At the end of a conveyor lane a tote has to halt exactly over a lifter, which then raises it clear of the lane and later lowers it again.

Datum: the end of the lane's two side frames, and their top.

- The tote's front must halt 105 mm from the frames' end. Its underside is 5 mm above the frames.
- The lifter raises the tote by 175 mm. Its moving parts begin 110 mm from the frames' end.
- The first roller, 50 mm in diameter, lies 80 mm from the end, and its top is 5 mm up.
- Each frame is 40 mm wide; the two measure 836 mm over their outer faces. Each has an M6 thread 15 mm from the end, and these are 796 mm apart.
- Totes of up to 50 kg arrive at 0.5 m/s, with their middle 130 mm to one side of the frames' middle.
- Dry hall; hands come near it.
- 80 a year.

The tote halts beyond the first roller, so the stop stands on the frames' ends and reaches over it. One strip of 3 mm galvanised sheet, laser-cut and bent, spans both frames at 836 mm. Indoors its zinc is finish enough.

From the foot the sheet steps up to 25 mm, which leaves 20 mm over the roller. It runs forward and turns up into the stopping face at 105 mm, 5 mm short of the lifter. The steps also stiffen the strip, which is held only by one screw at each end.

On its own, the sheet is too weak for a full tote. 50 kg at 0.5 m/s bring 6.25 J; even if tote and stop give by 10 mm, the push peaks at 1,250 N, some 50 mm up. Even split equally, that puts about 520 MPa into two bare feet, each 40 x 3 mm, and such sheet yields at about 250 MPa: the stop would bend back, and totes would halt too far on. So each end has two 5 mm steel gussets, welded on behind the sheet 12 mm to either side of the screw, whose head has 19 mm between them. They follow the steps from 2 mm inside the foot's back edge, where they stand 25 mm high, to 70 mm up the upright face.

The totes come in 130 mm off the middle, so the nearer end takes (398 + 130) / 796 of the push: 829 N x 50 mm = 41,450 N mm. Where they are lowest over the foot, its two gussets have a section modulus of 2 x 5 x 25² / 6 = 1,042 mm³, and see 40 MPa. A stiffer stop gives less, though: with only 5 mm of give the push doubles to 2,500 N. The gussets then see 80 MPa, and that end's screw, 15 mm from the edge on which the foot tips, holds 5.5 kN, which an M6 screw of class 8.8 bears. The zinc is ground off where the welds go, and zinc paint then covers welds and gussets.

The face is upright from 25 to 75 mm, so the tote can rise along it. Lifted by 175 mm, the tote leaves the stop altogether. The top 30 mm therefore lean back by 25 mm, and lead it in again if it comes down a little out of place. Cut edges are broken by 0.3 mm.

The part in build123d (millimetres):

```python
"""End stop. Reaches over the first roller, and stops a tote over the lifter's middle.

The frames end at x = 100, y = 0 is midway between them, and z = 0 is their top.
"""

from build123d import *

def grid(us, vs):
    return [(u, v) for u in us for v in vs]


def both(size, middle=0):
    return (middle - size, middle + size)


TOTE_W = 400
RUN_X = (100, 3530)
RUN_Y = (602, 1438)
FRAME_W = 40
FRAME_Y = (RUN_Y[0] + FRAME_W / 2, RUN_Y[1] - FRAME_W / 2)
RUN_MID = sum(RUN_Y) / 2
LIFTER_X = 405
END_STOP_X = 115
GUSSET_T, GUSSET_Y = 5, 12  # thickness, and distance to either side of a screw
CUT = Mode.SUBTRACT
CLEAR = {3: 3.4, 4: 4.5, 5: 5.5, 6: 6.6, 8: 9, 10: 11, 12: 13.5, 16: 17.5}  # ISO 273, medium
EDGE_BREAK = 0.3  # brushed onto cut edges that a hand meets


def pad(sketch, axis, a, b, mode=Mode.ADD):
    """Extrudes a sketch along an axis from a to b."""
    plane = {"x": Plane.YZ.offset(min(a, b)), "y": Plane.XZ.offset(-max(a, b)), "z": Plane.XY.offset(min(a, b))}[axis]
    extrude([plane.from_local_coords(face) for face in sketch.faces()], abs(b - a), dir=plane.z_dir, mode=mode)


def outline(corners):
    """A sketch from its corners; a third number rounds that corner."""
    with BuildSketch() as sketch:
        with BuildLine():
            Polyline(*[c[:2] for c in corners], close=True)
        make_face()
        for u, v, radius in [c for c in corners if len(c) == 3]:
            fillet(sketch.vertices().sort_by_distance((u, v, 0))[0], radius)
    return sketch.sketch


def discs(diameter, points=((0, 0),)):
    with BuildSketch() as sketch:
        with Locations(*points):
            Circle(diameter / 2)
    return sketch.sketch


def folded(path, t, radius=None):
    """The section of a bent sheet: path is one face, and the metal lies to its left. The inside radius is t if not given."""
    radius = radius or t
    ways = [(Vector(*b) - Vector(*a)).normalized() for a, b in zip(path, path[1:])]
    near, far = [], []
    for corner, before, after in zip(path, [ways[0], *ways], [*ways, ways[-1]]):
        mitre = (before + after) * (t / (1 + before.dot(after)))
        other, turn = (corner[0] - mitre.Y, corner[1] + mitre.X), before.cross(after).Z
        near.append((*corner, radius + t * (turn > 0)) if abs(turn) > 1e-6 else corner)
        far.append((*other, radius + t * (turn < 0)) if abs(turn) > 1e-6 else other)
    return outline(near + far[::-1])


def holes(diameter, axis, a, b, points=((0, 0),)):
    pad(discs(diameter, points), axis, a, b, CUT)


def break_edges(sheet, t, size, shortest=0):
    """Chamfers the cut edges of a sheet of thickness t on both sides, but for screw holes and edges under the shortest length. With size 0 it stays as the laser leaves it."""
    def is_cut(face):
        return face.area < t * sum(e.length for e in face.edges()) and any(abs(e.length - t) < 0.01 for e in face.edges())

    cut, sides = ([e for f in sheet.faces() if is_cut(f) == kind for e in f.edges()] for kind in (True, False))
    if size:
        chamfer([e for e in cut if e in sides and e.length > shortest and not (e.is_closed and e.radius < 10)], size)


broken = EDGE_BREAK

face = LIFTER_X - TOTE_W / 2
back, riser = RUN_X[0] + 2, RUN_X[0] + 38.5
with BuildPart() as gusset:  # carries a tote's push into the foot; drawn from the middle of the sheet, to which it is welded
    pad(outline([(back, 1.5), (riser, 1.5, 4.5), (riser, 26.5, 4.5), (face - 1.5, 26.5, 4.5), (face - 1.5, 70), (back, 28)]), "y", *both(GUSSET_T / 2))
    break_edges(gusset, GUSSET_T, broken)
with BuildPart() as p:
    pad(folded([(RUN_X[0], 0), (RUN_X[0] + 40, 0), (RUN_X[0] + 40, 25), (face, 25), (face, 75), (face - 25, 105)], 3), "y", *both((RUN_Y[1] - RUN_Y[0]) / 2))
    holes(CLEAR[6], "z", 0, 3, grid([END_STOP_X], [y - RUN_MID for y in FRAME_Y]))
    break_edges(p, 3, broken)
    for screw_y in both(FRAME_Y[1] - RUN_MID):
        for y in both(GUSSET_Y, screw_y):
            add(Pos(0, y, 0) * gusset.part)

result = p.part
```
